We need a strap loop for the front of a 700 kg field machine, so that it can be steadied on a truck. It goes under the bumper's steel cross tube, which is 32 mm in diameter, level and painted with the loop in place. Take the tube's lowest line as datum. A 50 mm strap with its hook must pass, so leave an opening at least 120 mm wide along the tube and 50 mm high. Nothing may hang more than 100 mm below the tube. The strap is tightened by hand: allow 500 N, downwards or forwards. Mud and rain get everywhere. We build 100 machines a year with two loops each.

The loop is a U of 12 mm round S235 rod, which welds readily to the bumper and has no edges to cut a strap. Its legs stand 160 mm apart and its bar lies 75 mm down, centre to centre. That leaves an opening of 148 x 69 mm and ends 81 mm below the tube.

With 500 N in the middle of the bar, and no help counted from the corners, the moment is 500 x 160 / 4 = 20 N m. The rod's section modulus is 170 mm³, so the stress is 118 MPa, half of yield. A forward pull bends the two legs to 500 x 75 / 2 / 170 = 110 MPa.

Both corners have a 30 mm centreline radius, twice the rod's diameter on the inside, so one bending tool makes them cold. The ends are cut square and welded all round to the tube.

CAD program (CadQuery, mm):

```python
"""Bumper loop."""

import cadquery as cq

stock = 12  # solid rod diameter
radius = 30
points = [(-80, 0), (-80, -75), (80, -75), (80, 0)]  # (y, z)

(y0, top), (_, bottom), (y1, _), _ = points

path = (
    cq.Workplane("YZ")
    .moveTo(y0, top)
    .lineTo(y0, bottom + radius)
    .tangentArcPoint((y0 + radius, bottom), relative=False)
    .lineTo(y1 - radius, bottom)
    .tangentArcPoint((y1, bottom + radius), relative=False)
    .lineTo(y1, top)
)

result = cq.Workplane("XY", origin=(0, y0, top)).circle(stock / 2).sweep(path)
```
